Job: pass the steering servo's push to two tie rods at once. The rods are 4 mm in diameter, parallel, and lie 5.75 mm above and below the axle's centre line. They must be held so that they cannot slide.

The servo's link ends in a ball 7 mm wide with an upright M3 screw, 12 mm long. Its centre must sit 18.5 mm to the right of the axle's middle and 17.75 mm above the line, with the wheels straight. The servo can push with 118 N there, and with about 250 N at full lock to one side.

The whole group moves 13 mm to either side as it steers. A fixed 4 mm post crosses between the rods at the height of the centre line, 22.5 mm to each side of the middle. A plate stands 5.5 mm in front of the rods' axes.

It works in sand. Four are needed a year.

The push arrives 12 mm above the upper rod, so it tries to rock whatever sits there with up to 250 N × 12 mm = 3 N m. I give the upper rod a long bore of 29.5 mm, and let a short leg reach down to the lower rod.

The fixed posts decide the outline. The long arm runs over one of them, so its underside lies 2.95 mm above the centre line, 0.95 clear of the post. The leg is 6 mm wide and stays between the posts through the full sweep.

The block is milled from 6061 plate, 6 mm thick, which leaves about 1 mm beside each 4.05 mm bore and 2.5 mm to the plate in front. A raised pad carries the ball and gives its screw 5 mm of thread above the rod. Set screws M3 grip the rods, one from above beside the ball and one from below through the leg.

CAD program (CadQuery, mm):

```python
"""Tie block. The origin lies midway between the two rods' axes, at the axle's middle with the wheels straight; -x is to the right, -y to the front."""

import cadquery as cq

LEAD = 0.3  # chamfer of shaft ends, bores and seats
BALL_W = 7
ARM_T = 4.5
TIE_Z, ROD_D = (ARM_T + BALL_W) / 2, 4
BLOCK_T, BLOCK_LEG, BLOCK_WALL, BLOCK_SCREW, BLOCK_BOSS, BLOCK_BALL_X, BLOCK_SCREW_X = 6, 3, 0.8, 4, 6.5, -18.5, -23.5

BLOCK_END = BLOCK_SCREW_X - BLOCK_LEG
BLOCK_TOP, BLOCK_FOOT, BLOCK_PAD = (TIE_Z + ROD_D / 2 + over for over in (BLOCK_WALL, BLOCK_SCREW, BLOCK_BOSS))

under, pad = 2 * TIE_Z - BLOCK_TOP, BLOCK_BALL_X + BLOCK_LEG  # its arm passes 0.95 mm over the fixed post
outline = [
    (-BLOCK_LEG, -BLOCK_FOOT),
    (BLOCK_LEG, -BLOCK_FOOT),
    (BLOCK_LEG, BLOCK_TOP),
    (pad + 5, BLOCK_TOP),
    (pad, BLOCK_PAD),
    (BLOCK_END, BLOCK_PAD),
    (BLOCK_END, under),
    (-BLOCK_LEG, under),
]
block = (
    cq.Workplane("XZ")
    .polyline(outline)
    .close()
    .extrude(BLOCK_T / 2, both=True)
    .edges(
        cq.selectors.NearestToPointSelector((-BLOCK_LEG, 0, under))
        + cq.selectors.NearestToPointSelector((pad + 5, 0, BLOCK_TOP))
    )
    .fillet(2.2)
)

# rod bores
block = (
    block.copyWorkplane(cq.Workplane("YZ", origin=(BLOCK_LEG, 0, 0)))
    .pushPoints([(0, TIE_Z), (0, -TIE_Z)])
    .cskHole(ROD_D + 0.05, ROD_D + 2 * LEAD, 90)
)

# M3 tapped holes, each down to its rod's axis
block = (
    block.copyWorkplane(cq.Workplane("XY", origin=(0, 0, BLOCK_PAD)))
    .pushPoints([(BLOCK_BALL_X, 0), (BLOCK_SCREW_X, 0)])
    .hole(3, BLOCK_PAD - TIE_Z)
    .copyWorkplane(cq.Workplane("YX", origin=(0, 0, -BLOCK_FOOT)))
    .hole(3, BLOCK_FOOT - TIE_Z)
)

result = block
```
